A top plate is needed for the pedestal that carries a six-axis welding arm.

- Below: a square steel tube, 220 mm outside with 8 mm wall, centred on the arm's vertical axis and joined permanently.
- Above: the arm's 330 mm square foot, with four 18 mm holes on a 260 mm square for M16 screws put in from above.
- Two 12 mm locating pins stand in this plate, 145 mm forward of the axis and 88 mm to either side. Their shanks go 14 mm deep.
- Loads at peak: 2500 N m tipping and 1200 N m about the vertical axis, besides 150 kg of arm.
- The seat must be flat after all joining is done.
- Indoors, among spatter. 120 a year.

Tipping loads two screws on one side with 2500 / (2 × 0.26) = 4.8 kN each, which is little for M16. Thread length and flatness therefore set the plate. Finished at 20 mm, it gives the M16 threads 1.25 diameters and leaves metal under the 14 mm pin holes.

The blank is laser-cut from 22 mm S235, which welds readily to the tube. Welding pulls it out of flat, so the top is milled down by 2 mm afterwards, and only then are the threads and pin holes made. They keep their positions that way.

The plate is 320 mm square, just inside the arm's foot. The screw holes lie 20 mm outside the tube's faces, so the taps run through freely and clear the weld. The pin holes keep 9 mm of metal to the edge. A 60 mm hole is cut in the middle.

The part in CadQuery (millimetres):

```python
"""Pedestal head."""

import cadquery as cq

PLATE_T = 20  # the mounting faces are milled after welding
FOOT = 330
FOOT_BOLTS = 260
DOWEL_D = 12
DOWEL_IN = 14
DOWEL_X = 145
DOWEL_Y = 88

DOWELS = [(DOWEL_X, -DOWEL_Y), (DOWEL_X, DOWEL_Y)]

blank = (
    cq.Workplane("XY")
    .box(FOOT - 10, FOOT - 10, PLATE_T, centered=(True, True, False))
    .edges("|Z")
    .fillet(8)
)

result = (
    blank.faces(">Z")
    .workplane(origin=(0, 0, 0))
    .hole(60)
    # robot bolts
    .rarray(FOOT_BOLTS, FOOT_BOLTS, 2, 2)
    .hole(16)
    # dowels
    .pushPoints(DOWELS)
    .hole(DOWEL_D, DOWEL_IN)
    .pushPoints(DOWELS)
    .hole(DOWEL_D - 0.2, DOWEL_IN + 0.5)
)
```
